Rain and hose water must stay out of a robot's hull at its sloping rear panel, which is taken off for service; the target is IP55 from -20 to 40 °C. Measured down the slope from its top edge, the hull's opening runs from 24 to 176 mm and is 311 mm wide, with 6 mm corners, in a flat sheet frame. The panel seats on screw bosses 12 mm across and 1.5 mm high, the heads of closed-end rivet nuts that are sealed to the frame. They stand at 45 and 176 mm, 170 mm to each side of the middle, and on the middle line at 9.5 and 190.5 mm. One is needed for each of 100 robots a year.

The bosses fix the gap at 1.5 mm, so the seal's thickness sets its squeeze. Closed-cell EPDM foam of 2.2 mm is pressed by 0.7 mm, or 32 per cent, however hard the screws are tightened. Closed cells don't soak up water.

The seal is one unbroken frame, cut from sheet, so there is no joint to leak. It follows the edge of the opening and is 8 mm wide, 168 x 327 mm outside. That width is nearly all there is: its outer edge passes the bosses at 0.5 mm. Lying inside the screws, it also keeps out water that creeps in through the panel's screw holes; what follows a thread on through the frame is stopped by the nut's closed end. The outer corners have a 14 mm radius, which keeps the band 8 mm wide round the bends.

The model, in CadQuery:

```python
"""Tail gasket."""

import cadquery as cq

SHEET = 3
HULL_W = 365
WALL_IN = HULL_W / 2 - SHEET
GASKET = 2.2
GASKET_W = 8
TAIL_L = 200
LAND = 24
HATCH_Y = WALL_IN - LAND


def window(start, end, half_width, radius=6):
    return (
        cq.Workplane("XY")
        .center((start + end) / 2, 0)
        .rect(end - start, 2 * half_width)
        .extrude(GASKET)
        .edges("|Z")
        .fillet(radius)
    )


def gasket(start, end):
    """A narrow frame of closed-cell EPDM round an opening, inside its screws."""
    foam = window(start - GASKET_W, end + GASKET_W, HATCH_Y + GASKET_W, 6 + GASKET_W)
    return foam.cut(window(start, end, HATCH_Y))


result = gasket(LAND, TAIL_L - LAND)
```
